This piston drives a gripper's cam from a 40 mm air cylinder, 600 a year. Lengths count forward from its rear face.

- Rod, in front: its 16 mm shoulder meets the piston at 15 mm. A spigot of 11.97 mm reaches 6 mm back from there, carries an O-ring, and has an M6 thread in its end. The joint is clamped with about 6.7 kN.
- Bought rings: a seal 40 × 31 × 3.25 mm, and a split wear ring 40 × 37 × 4 mm, 1.5 mm thick.
- Front buffer: a soft ring from 12 to 15 mm, bore 20.1 mm. A bead inside it, 19.3 mm in bore and 1.2 mm wide, sits at mid-length and must snap in place.
- Rear buffer: has a 14 mm bore and strikes the rear face out to 25 mm diameter.
- Thrust at 8 bar: 1,005 N forward, 844 N back.

Turned 6061 keeps the moving mass low, and rim, grooves and rod seat come from one chucking, so they are concentric.

The body is 39.6 mm across. The wear ring stands out to 39.95 mm and keeps aluminium off the cylinder wall. The seal's groove is 31 mm in diameter and 3.5 mm wide, which gives the 3.25 mm seal side play.

A 20 mm hub in front carries the buffer, with a groove 1.3 mm wide for its bead. The hub's end face seats on the rod's shoulder. The spigot's pocket is 6.5 mm deep, half a millimetre more than the spigot, so the shoulder always seats first. That ring of contact is about 67 mm², and the clamping force puts 100 MPa on it, which 6061-T6 bears.

A 6.6 mm hole takes an M6 screw from the rear. Its head fits inside the rear buffer's bore.

The model, in CadQuery:

```python
"""Piston."""

import cadquery as cq

LEAD = 0.5  # lead-in of bores and spigots
SMALL_LEAD = 0.3
CLEARANCE = {4: 4.5, 5: 5.5, 6: 6.6, 8: 8.2}
SPIGOT_D = 12
SPIGOT_L = 6
SPIGOT_ROOM = 0.5
PISTON_D, PISTON_L, PISTON_HUB_D, PISTON_HUB_L = 39.6, 12, 20, 3
PISTON_GROOVE_D = 31
PISTON_GROOVE_W = 3.5
WEAR_GROOVE_D = 36.95
RING_W = 4
RING_LAND = 1.3
HUB_GROOVE_D, HUB_GROOVE_W = 19.2, 1.3  # for the closing buffer's bead
WEAR_START = PISTON_L - RING_LAND - RING_W
HUB_GROOVE_START = PISTON_L + (PISTON_HUB_L - HUB_GROOVE_W) / 2


part = (
    cq.Workplane("XY")
    .circle(PISTON_D / 2)
    .extrude(PISTON_L)
    .edges("%CIRCLE")
    .chamfer(SMALL_LEAD)
    .faces(">Z")
    .workplane()
    .circle(PISTON_HUB_D / 2)
    .extrude(PISTON_HUB_L)
    .faces(">Z")
    .edges()
    .chamfer(LEAD)
)

for start, width, d in (
    (RING_LAND, PISTON_GROOVE_W, PISTON_GROOVE_D),
    (WEAR_START, RING_W, WEAR_GROOVE_D),
    (HUB_GROOVE_START, HUB_GROOVE_W, HUB_GROOVE_D),
):
    groove = cq.Workplane("XY", origin=(0, 0, start)).circle(PISTON_D / 2).circle(d / 2).extrude(width)
    part = part.cut(groove)

result = (
    part.faces(">Z")
    .workplane()
    .cboreHole(CLEARANCE[6], SPIGOT_D, SPIGOT_L + SPIGOT_ROOM)
    .faces(">Z")
    .edges(cq.selectors.RadiusNthSelector(0))
    .chamfer(LEAD)
)
```
